This is the box of the deepest drawer in a tool cabinet, without its rear wall, which is a separate piece welded in. It carries 45 kg of tools and runs out 400 mm. Heights count from the lower edge of the drawer's front, depths from the rear face of that front, to which the box is welded. Two slides a side are riveted on with 4 mm rivets at heights of 57.5 and 182.5 mm and depths of 61, 226 and 391 mm; the box must be 678.3 mm wide over these faces, and the cabinet's walls stand 12.95 mm further out. Two ribs, 7.2 mm deep, are welded under its floor and must stay above the front's lower edge. The next drawer begins at 243 mm, and lock parts at a depth of 422 mm. Hands reach over the sides all day. The shop builds 2,000 a year.

One sheet of 0.8 mm stainless 430 makes floor and both sides, so there is no seam under the tools. It is laser cut, folded and hemmed.

The floor lies 8 mm above the front's lower edge, which leaves room for the 7.2 mm ribs. The sides rise to 238 mm, 5 mm below the next drawer. The box is 420 mm deep and stops 2 mm short of the lock parts.

At the top each side turns outward into an 8 mm rim. The rim stiffens the long edge and still clears the cabinet's wall by 5 mm. Its edge is hemmed, since a bare 0.8 mm edge would cut hands.

At the front, 15 mm tabs turn in from the sides and up from the floor, and are spot welded to the drawer's front. Rims and side folds begin 2.6 mm behind it, so the bends don't collide.

Twelve 4.2 mm holes take the slides' rivets.

CAD program (CadQuery, mm):

```python
"""Deep tray. y = 0 is the face of the drawer's front, 19 mm ahead of the rear face from which depths are counted; z = 0 is the front's lower edge."""

import cadquery as cq

T = 0.8
RELIEF = 1  # slit beside a flange, and how far it reaches past the bend
NOTCH = 2 * T + RELIEF
HEM = 3.5  # edges that hands meet are turned back
GAP = 3  # round door and drawer fronts
SIDE = 606
UNIT = 81
POST = 38
X_POST = SIDE - POST
X_PARTITION = -137
X_WALL = X_POST - T
PAN = 19  # depth of the fronts
TRAY_UP, TRAY_DOWN, RIM = 8, 2, 8  # the tray's floor and rim, from the front's edges
TRAY_L, TAB = 439, 15
Y_TRAY = PAN + NOTCH  # where rims and ribs begin
DRAWER_HOLES = (35, 200, 365)
SLIDE_BACK, SLIDE_PAIR = 45, 125  # behind the front; between the two slides of the deep drawer
SLIDE_ROOM = 12.95  # a slide takes 12.7 to 13.2
TRAY_W = X_WALL - X_PARTITION - 2 * SLIDE_ROOM
RIVET_HOLE = 4.2


def front_height(units):
    return units * UNIT - GAP


def slide_heights(units):
    """The slides of one drawer side, above the lower edge of its front."""
    return [front_height(units) / 2 + dz for dz in ((SLIDE_PAIR / 2, -SLIDE_PAIR / 2) if units == 3 else (0,))]


def make_tray(units):
    x, top = TRAY_W / 2, front_height(units) - TRAY_DOWN
    rim = x + RIM - 2 * T

    # half of the floor, a side and its hemmed rim
    half = (
        cq.Workplane("XZ", origin=(0, TRAY_L, 0))
        .moveTo(0, TRAY_UP)
        .lineTo(x - 2 * T, TRAY_UP)
        .tangentArcPoint((x, TRAY_UP + 2 * T), relative=False)
        .lineTo(x, top - 2 * T)
        .tangentArcPoint((x + T, top - T), relative=False)
        .lineTo(rim, top - T)
        .tangentArcPoint((rim, top - 3 * T), relative=False)
        .lineTo(rim - HEM, top - 3 * T)
        .lineTo(rim - HEM, top - 4 * T)
        .lineTo(rim, top - 4 * T)
        .tangentArcPoint((rim, top), relative=False)
        .lineTo(x + T, top)
        .tangentArcPoint((x - T, top - 2 * T), relative=False)
        .lineTo(x - T, TRAY_UP + 2 * T)
        .tangentArcPoint((x - 2 * T, TRAY_UP + T), relative=False)
        .lineTo(0, TRAY_UP + T)
        .close()
        .extrude(TRAY_L - Y_TRAY)
    )

    # lip and tabs, welded to the rear face of the drawer's front
    lip = (
        cq.Workplane("YZ")
        .moveTo(2 * PAN, TRAY_UP)
        .lineTo(PAN + 2 * T, TRAY_UP)
        .tangentArcPoint((PAN, TRAY_UP + 2 * T), relative=False)
        .lineTo(PAN, TRAY_UP + TAB)
        .lineTo(PAN + T, TRAY_UP + TAB)
        .lineTo(PAN + T, TRAY_UP + 2 * T)
        .tangentArcPoint((PAN + 2 * T, TRAY_UP + T), relative=False)
        .lineTo(2 * PAN, TRAY_UP + T)
        .close()
        .extrude(x - TAB - RELIEF)
    )
    tab = (
        cq.Workplane("XY", origin=(0, 0, TRAY_UP + NOTCH))
        .moveTo(x - TAB, PAN)
        .lineTo(x - 2 * T, PAN)
        .tangentArcPoint((x, PAN + 2 * T), relative=False)
        .lineTo(x, 2 * PAN)
        .lineTo(x - T, 2 * PAN)
        .lineTo(x - T, PAN + 2 * T)
        .tangentArcPoint((x - 2 * T, PAN + T), relative=False)
        .lineTo(x - TAB, PAN + T)
        .close()
        .extrude(top - TRAY_UP - 2 * NOTCH)
    )

    holes = (
        cq.Workplane("YZ")
        .pushPoints([(SLIDE_BACK + y, z) for y in DRAWER_HOLES for z in slide_heights(units)])
        .circle(RIVET_HOLE / 2)
        .extrude(TRAY_W)
    )
    return half.union(lip).union(tab).cut(holes).mirror("YZ", union=True)


result = make_tray(3)
```
